Under each push key of a toy lies a part that returns the key and closes a contact. Heights are from the board's face.

- Board: 1.6 mm thick, with two 1.2 mm holes, 4.1 mm either side of the centre. The tracks to be joined lie at the centre.
- Contact: a bought conductive pill, 3 mm across and 0.5 mm thick, carried by this part.
- Key: a 3.4 mm stem whose end rests at 4.0 mm and travels 0.8 mm, where posts on the key stop it.
- The key must not rattle at rest, and contact must come before the stop. Finger force about 2 N.
- The key's posts leave a circle of 10.4 mm.
- Indoors, toddlers' use.
- 500,000 a year.

Return spring and contact carrier can be one piece of silicone, moulded straight onto the pill, so nothing has to be glued.

The dome is 4.2 mm high when free. The stem rests at 4.0 mm and presses it by 0.2 mm, which stops the rattle. The pill then hangs 0.5 mm over the tracks. It touches after 0.5 mm of the 0.8 mm stroke, and the rubber takes the last 0.3 mm.

A sloping skirt about 0.6 mm thick does the bending; its force is to be tested against the 2 N. The foot is a ring 10 mm across, inside the 10.4 mm circle. Two pegs of 1.3 mm squeeze into the 1.2 mm holes and hold the dome without cement.

A channel 1 mm wide and 0.3 mm deep under the foot lets the air out, so that the dome does not stick down.

The part in build123d (millimetres):

```python
"""Key dome. A silicone dome, pegged to its board and moulded onto its carbon pill. The key presses it a little at rest."""

import math
from build123d import *

SIDES = (-1, 1)
BOARD = 1.6
DOME_R, DOME_H, DOME_NUB, DOME_PRELOAD = 5, 4, 4.1, 0.2
PILL_D, PILL_H, PILL_Z = 3, 0.5, 0.7  # the pill meets the board after 0.5 mm; the rubber takes the rest of the stroke


def outline(points, grow=0.0):
    """A face through corners (u, v) or (u, v, radius), grown all round."""
    if sum(a[0] * b[1] - a[1] * b[0] for a, b in zip(points, [*points[1:], points[0]])) < 0:
        points = points[::-1]
    corners = []
    for k, p in enumerate(points):
        at = Vector(*p[:2])
        a, b = (at - Vector(*points[k - 1][:2])).normalized(), (Vector(*points[(k + 1) % len(points)][:2]) - at).normalized()
        turn = math.atan2(a.cross(b).Z, a.dot(b))
        out = Vector(a.Y + b.Y, -a.X - b.X).normalized()
        at += out * (grow / math.cos(turn / 2))
        r = max(p[2] + math.copysign(1, turn) * grow, 0) if len(p) > 2 else 0
        reach = r * math.tan(abs(turn) / 2)
        corners.append((at - a * reach, at - out * math.copysign(r / math.cos(turn / 2) - r, turn), at + b * reach) if r else (at,))
    edges = []
    for before, corner in zip([corners[-1], *corners], corners):
        edges.append(Edge.make_line(before[-1], corner[0]))
        if len(corner) > 1:
            edges.append(Edge.make_three_point_arc(*corner))
    return Face(Wire(edges))


def stood(body, axis, start, end):
    """A body drawn on XY, stood on the plane at start so that it rises toward end. Across X lie (y, z), across Y (x, z)."""
    way = -1 if axis == "Y" else 1
    plane = {"X": Plane.YZ, "Y": Plane.XZ, "Z": Plane.XY}[axis].offset(way * start)
    return plane * (body if (end - start) * way > 0 else body.mirror(Plane.XY))


def pin(axis, at, start, end, d, draft=0):
    """A round post or hole, d across at start, widening by the draft."""
    length = abs(end - start)
    body = Solid.make_cone(d / 2, d / 2 + length * math.tan(math.radians(draft)), length) if draft else Solid.make_cylinder(d / 2, length)
    return stood(body.rotate(Axis.Z, 37).translate((*at, 0)), axis, start, end)


def brick(xs, ys, zs):
    return Solid.make_box(*(abs(b - a) for a, b in (xs, ys, zs)), Plane((min(xs), min(ys), min(zs))))


def turned(profile, grow=0.0, start=-90, angle=360):
    """Corners (r, z) or (r, z, radius) revolved about Z."""
    return Solid.revolve(Plane.XZ * outline(profile, grow), angle, Axis.Z).rotate(Axis.Z, start)


def dome_vent(grow=0.0):
    return brick((-DOME_R - 1, -2), (-0.5 - grow, 0.5 + grow), (-1, 0.3 + grow))


top, r = DOME_H + DOME_PRELOAD, PILL_D / 2
with BuildPart() as dome:
    add(turned([(3.1, 0), (DOME_R, 0), (DOME_R, 1), (3.5, 1), (2.2, 2.9), (2.2, top), (0, top), (0, PILL_Z + PILL_H), (r, PILL_Z + PILL_H),
                (r + 0.1, 2.6), (3.1, 0.5)]))
    add(dome_vent(), mode=Mode.SUBTRACT)
    add([pin("Z", (0, side * DOME_NUB), 0, -BOARD, 1.3) for side in SIDES])

result = dome.part
```
